This is the moving half of the hinge on a spraying quadcopter's folding arm; 1,200 a year. Take x out along the arm from the split face, y toward the hinge pin and z along the pin. The fixed half is 48 mm square. Its lugs stand 20.2 mm apart and hold the pin at x = 0, y = 33, in a bush 10 mm outside and 20 mm long. A lock lever 12 mm thick turns on a 6 mm shoulder screw with an M5 thread at (24, −40). Its hook reaches back across the split face and lifts 14° against a 9 mm spring, which seats at x = 7, y = −12.5. The arm's tube, 39.8 mm outside, begins at x = 18. A 15.8 mm cable conduit slides through the middle and bends toward the pin as the arm folds 134°. Thrust of 216 N acts at x = 555. It works wet with spray.

At the split face thrust makes 216 × 0.555 = 120 N m. Over the 24 mm half height that is 5 kN, shared by the pin's lug and the lever's fork. These are small sections, so the block is milled from 7075, then anodised.

The tube sits in a 39.85 mm bore from x = 18 to 77, a grip of 59 mm. The outer part is a collar with a wall about 4 mm thick and a 3 mm slit, closed by two M4 screws. The seat is bored before the slit is cut, while the ring is still stiff. Two M5 set screws at x = 30 pin the tube against turning and pulling out.

The pin's lug is 20 mm high, with 3.5 mm of metal round the bush. The lever runs in a 12.2 mm slot, deepened near the face for the lifted hook. The cable bore is 20 mm and opens at the face in an R12 trumpet toward the pin, so the conduit bends round a curve and not an edge.

The model, in FreeCAD:

```python
"""Arm knuckle."""

import math
import FreeCAD as App
import Part
from FreeCAD import Vector

KNUCKLE = 48  # square
KNUCKLE_CHAMFER = 7
CABLE_BORE = 20
FLARE_R, FLARE_THROAT = 12, 16  # at the split face the bore opens toward the pin in a trumpet, round which the conduit bends
FLARE_Y = (CABLE_BORE - FLARE_THROAT) / 2
PIN_Y, LUG_R, LUG_HALF = 33, 8.5, 10
MILL_R, SPLIT_RELIEF = 4.2, 2.2  # inside corners of the knuckles
BLOCK_L, COLLAR_END, TUBE_START = 44, 77, 18
COLLAR_SCREW_XS, COLLAR_SCREW_Y, EAR_Y, EAR_HALF, SLIT = (55, 70), 29, 34, 8, 3
LEVER_PIVOT = (24, -40)
LEVER_T = 12
FORK_GAP, FORK_HALF = LEVER_T + 0.2, 13.9
RELIEF_FLOOR = -14.5
RELIEF_L = 16
SPRING_X = 7
SPRING_D = 9
SPRING_YS = (-12.5, -31.5)
TUBE_D = 40
CLEARANCE = {3: 3.4, 4: 4.5, 5: 5.5, 6: 6.6, 8: 8.2}
SIDES = (1, -1)
DOWN = (0, 0, -1)
AFT = (0, 1, 0)


def bore(at, along, d, depth):
    """The cutter for a hole; it starts 1 mm above the surface."""
    way = Vector(*along)
    return Part.makeCylinder(d / 2, depth + 1, Vector(*at) - way, way)


def clear(at, along, thread, depth):
    return bore(at, along, CLEARANCE[thread], depth)


def polygon_face(points):
    return Part.Face(Part.makePolygon(points + points[:1]))


def wire_face(edges):
    return Part.Face(Part.Wire([e.toShape() for e in edges]))


def knuckle_body(xs):
    h, c = KNUCKLE / 2, KNUCKLE_CHAMFER
    outline = [(h, -h), (h, h), (c - h, h), (-h, h - c), (-h, c - h), (c - h, -h)]
    return polygon_face([Vector(xs[0], y, z) for y, z in outline]).extrude(Vector(xs[1] - xs[0], 0, 0))


def clamp_collar():
    """The round collar with its two ears still in one piece."""
    r = KNUCKLE / 2
    root = math.sqrt(r ** 2 - EAR_HALF ** 2)
    a, b = Vector(BLOCK_L, root, EAR_HALF), Vector(BLOCK_L, root, -EAR_HALF)
    c, d = Vector(BLOCK_L, EAR_Y, -EAR_HALF), Vector(BLOCK_L, EAR_Y, EAR_HALF)
    collar = wire_face([
        Part.Arc(a, Vector(BLOCK_L, -r, 0), b),
        Part.LineSegment(b, c),
        Part.LineSegment(c, d),
        Part.LineSegment(d, a),
    ]).extrude(Vector(COLLAR_END - BLOCK_L, 0, 0))
    return collar.makeFillet(MILL_R, [e for e in collar.Edges if 20 < e.CenterOfMass.y < 24])


def lug(centre, radius, feet, half):
    """A round-ended lug that stands on a knuckle's side between the two feet. A foot at the centre's x runs into the split face's relief; the second foot is rounded."""
    side = math.copysign(KNUCKLE / 2, centre[1])
    sign, flanks = math.copysign(1, side), []
    middle = Vector(centre[0], centre[1], 0)
    for x, turn in zip(feet, (1, -1)):
        if x == centre[0]:
            flank = middle + (relief_centre(-turn) - middle) * (radius / (radius + MILL_R))
        else:
            reach = Vector(x, side, 0) - middle
            angle = math.atan2(reach.y, reach.x) - turn * sign * math.acos(radius / reach.Length)
            flank = middle + Vector(math.cos(angle), math.sin(angle), 0) * radius
        flanks.append(flank)
    points = [
        flanks[1],
        Vector(feet[1], side, 0),
        Vector(feet[1] + 4, side, 0),
        Vector(feet[1] + 4, side - 2 * sign, 0),
        Vector(feet[0], side - 2 * sign, 0),
        Vector(feet[0], side, 0),
        flanks[0],
    ]
    edges = [Part.LineSegment(p, q) for p, q in zip(points, points[1:])]
    edges.append(Part.Arc(flanks[0], middle + Vector(0, sign * radius, 0), flanks[1]))
    outline = wire_face(edges)
    outline.translate(Vector(0, 0, -half))
    piece = outline.extrude(Vector(0, 0, 2 * half))
    corner = Vector(feet[1], side, 0)
    return piece.makeFillet(MILL_R, [e for e in piece.Edges if e.CenterOfMass.distanceToPoint(corner) < 0.01])


def relief_centre(way):
    """The groove that lets the cutter under a hinge lug; way: +1 on the fixed knuckle."""
    return Vector(way * SPLIT_RELIEF, PIN_Y - math.sqrt((LUG_R + MILL_R) ** 2 - SPLIT_RELIEF ** 2), 0)


def split_relief(way):
    return Part.makeCylinder(MILL_R, 2 * KNUCKLE, relief_centre(way) - Vector(0, 0, KNUCKLE))


def flare():
    """The trumpet in the split face."""
    mouth = FLARE_THROAT / 2 + FLARE_R
    k = FLARE_R * math.sqrt(0.5)
    a = Vector(0, FLARE_Y, 0)
    b = Vector(0, FLARE_Y - mouth, 0)
    c = Vector(FLARE_R, FLARE_Y - FLARE_THROAT / 2, 0)
    d = Vector(FLARE_R, FLARE_Y, 0)
    section = wire_face([
        Part.LineSegment(a, b),
        Part.Arc(b, Vector(FLARE_R - k, FLARE_Y - mouth + k, 0), c),
        Part.LineSegment(c, d),
        Part.LineSegment(d, a),
    ])
    return section.revolve(a, Vector(1, 0, 0), 360)


def lever_relief():
    pocket = Part.makeBox(2 * RELIEF_L, 10, FORK_GAP, Vector(-RELIEF_L, RELIEF_FLOOR - 10, -FORK_GAP / 2))
    return pocket.makeFillet(MILL_R, [e for e in pocket.Edges if e.BoundBox.YLength > 9])


def tube_seat():
    outline = [(0, -1), (CABLE_BORE / 2, -1), (CABLE_BORE / 2, TUBE_START), (TUBE_SEAT_D / 2, TUBE_START),
               (TUBE_SEAT_D / 2, COLLAR_END - 0.5), (TUBE_SEAT_D / 2 + 0.5, COLLAR_END), (0, COLLAR_END)]
    return polygon_face([Vector(x, 0, -r) for r, x in outline]).revolve(Vector(0, 0, 0), Vector(1, 0, 0), 360)


def collar_slit():
    y, start, end = TUBE_D / 2 - 1, BLOCK_L + 4, COLLAR_END + 1
    a, b = Vector(start, y, SLIT / 2), Vector(start, y, -SLIT / 2)
    c, d = Vector(end, y, -SLIT / 2), Vector(end, y, SLIT / 2)
    return wire_face([
        Part.Arc(a, Vector(start - SLIT / 2, y, 0), b),
        Part.LineSegment(b, c),
        Part.LineSegment(c, d),
        Part.LineSegment(d, a),
    ]).extrude(Vector(0, EAR_Y, 0))


FORK_LUG = FORK_HALF - FORK_GAP / 2
TUBE_SPIGOT_D, COLLAR_SET_X = TUBE_D - 0.2, 30  # the tube's end is turned to its seat; the set screws pin it where it is least bent
TUBE_SEAT_D = TUBE_SPIGOT_D + 0.05
ARM_PIN_HOLES = [
    bore((0, PIN_Y, LUG_HALF), DOWN, 10, 2 * LUG_HALF + 1),
    bore((*LEVER_PIVOT, FORK_HALF), DOWN, 6.05, FORK_LUG + 1),
    bore((*LEVER_PIVOT, -FORK_GAP / 2), DOWN, 5, FORK_LUG + 1),
]
COLLAR_HOLES = [b for x in COLLAR_SCREW_XS for b in (
    clear((x, COLLAR_SCREW_Y, EAR_HALF), DOWN, 4, EAR_HALF),
    bore((x, COLLAR_SCREW_Y, -SLIT / 2), DOWN, 4, EAR_HALF),
)]
COLLAR_SETS = [bore((COLLAR_SET_X, 0, s * KNUCKLE / 2), (0, 0, -s), 5, 5) for s in SIDES]
SPRING_SEAT = bore((SPRING_X + 1, RELIEF_FLOOR, 0), AFT, SPRING_D + 2.5, SPRING_YS[0] - RELIEF_FLOOR)  # the spring follows the lifted lever

knuckle = knuckle_body((0, BLOCK_L))
for piece in (
    clamp_collar(),
    lug((0, PIN_Y), LUG_R, (0, 30), LUG_HALF),
    lug(LEVER_PIVOT, 8, (0, 39), FORK_HALF),
):
    knuckle = knuckle.fuse(piece).removeSplitter()

for cutter in (
    split_relief(-1),
    Part.makeBox(BLOCK_L + 1, 50 - KNUCKLE / 2, FORK_GAP, Vector(-1, -50, -FORK_GAP / 2)),
    lever_relief(),  # room for the lifted hook
    tube_seat(),
    collar_slit(),  # the collar's slit
):
    knuckle = knuckle.cut(cutter).removeSplitter()

for hole in ARM_PIN_HOLES + COLLAR_HOLES + COLLAR_SETS + [SPRING_SEAT]:
    knuckle = knuckle.cut(hole)

result = knuckle.cut(flare()).removeSplitter()
Part.show(result)
```
